- Gives a sunken pool cleaner lift on its hose side, so that it settles upright.
- Needed: at least 125 cm³ of sealed air, centred beyond u = 160, at 3 m depth (0.03 MPa).
- Frame: u up the suction pipe, w square to it, x across.
- Space is inside a hood: x = ±32, u = 36 to 211, from w = 64 up. The hood's sloping face climbs at 26°, its inside at w = 92 where u = 25.
- Ribs of the hood at u = 130 and 190 lap over it at w = 112.8, with side faces about 28 from the middle.
- A separate lid, 56 wide, closes it from below at w = 64, from u = 119 to 208. That joint must be watertight for life.
- The hood has windows from u = 31 to 119. The float should close the view through them, yet put no lift there.
- Mostly shaded, in chlorinated water; 30,000 yearly.

Lift is wanted at one end only, but the view must be closed at the other. So this is one tub with a cross wall: a tank from u = 140 to 208, and a tail down to u = 42 that is open below. A 6 mm vent in the tail's top lets its air out.

The tank's room is about 50 × 62 × 45.5, or 142 cm³, centred at u = 174. Its walls are 2.5 thick, and the cross wall 2 at the rim, which draft on both faces thickens to 3.6 at the top. At 3 m the cross wall, taken as 2 all over, sees most, 0.34 × 0.03 × 45.5² / 2² = 5.3 MPa, far below what ABS bears.

ABS also welds well to a lid of its own kind, and the hood keeps most of the sun off it. The rim is flat at w = 64 for that weld.

The top lies at w = 112, 0.8 below the hood's ribs, and its front slopes at 26° under the hood's face. With 1° of draft, the tub leaves a two-plate injection mould without slides.

CAD program (CadQuery, mm):

```python
"""Float. Its air lies high on the hose side."""

from math import cos, radians, sin, tan
import cadquery as cq

WALL = 2.5
DRAFT = 1
LEAD = 0.5
WING_W = 95
HOOD_FROM = 25
HOOD_RISE = 26
FLOAT_X, FLOAT_U0, FLOAT_U1, FLOAT_W, FLOAT_TOP = 28, 42, 208, 64, 112
TANK_U, FLOAT_VENT_D = 140, 6  # only the part above this is sealed; the rest, behind the windows, floods
FLOAT_WALL, FLOAT_ROUND, FLOAT_CORNER, FLOAT_GAP = 2.5, 4, 6, 6  # the wall bears 3 m of water


def lean(depth, angle=DRAFT):
    return depth * tan(radians(angle))


def polar(r, angle):
    return r * cos(radians(angle)), r * sin(radians(angle))


def post(d, root, tip, draft=DRAFT):
    """A drafted boss or core pin along Z, d across at its tip."""
    return (
        cq.Workplane("XZ")
        .polyline([(0, root), (d / 2 + lean(abs(tip - root), draft), root), (d / 2, tip), (0, tip)])
        .close()
        .revolve(360, (0, 0, 0), (0, 1, 0))
    )


def face_w(u):
    """Height of the hood's windowed face."""
    return WING_W + lean(u - HOOD_FROM, HOOD_RISE)


def float_top(u):
    return face_w(u) - (WALL + FLOAT_GAP) / cos(radians(HOOD_RISE))


def float_plan(inset, start=FLOAT_U0, end=FLOAT_U1):
    return (
        cq.Sketch()
        .rect(2 * (FLOAT_X - inset), end - start - 2 * inset)
        .vertices()
        .fillet(FLOAT_CORNER - inset)
        .reset()
    )


def float_body(inset=0, start=FLOAT_U0, end=FLOAT_U1):
    slope = cq.Plane((0, FLOAT_U0, float_top(FLOAT_U0)), (1, 0, 0), (0, *polar(1, 90 + HOOD_RISE)))
    above = cq.Workplane(slope).workplane(offset=-inset).rect(500, 500).extrude(200)
    return (
        cq.Workplane("XY", origin=(0, (start + end) / 2, FLOAT_W))
        .placeSketch(float_plan(inset, start, end))
        .extrude(FLOAT_TOP - inset - FLOAT_W, taper=DRAFT)
        .cut(above)
        .edges()
        .filter(lambda edge: edge.BoundingBox().zmin > FLOAT_W + 1)
        .fillet(FLOAT_ROUND - inset)
    )


def float_room():
    """The sealed air."""
    return float_body(FLOAT_WALL, TANK_U)


tub = (
    float_body()
    .cut(float_room())
    .cut(float_body(FLOAT_WALL, end=TANK_U + FLOAT_WALL + LEAD))
)
# a vent at its highest place lets the open part flood
vent = post(FLOAT_VENT_D, FLOAT_TOP - 2 * FLOAT_WALL, FLOAT_TOP + 1)
tub = tub.cut(vent.translate((0, TANK_U - FLOAT_VENT_D, 0)))

result = tub
```
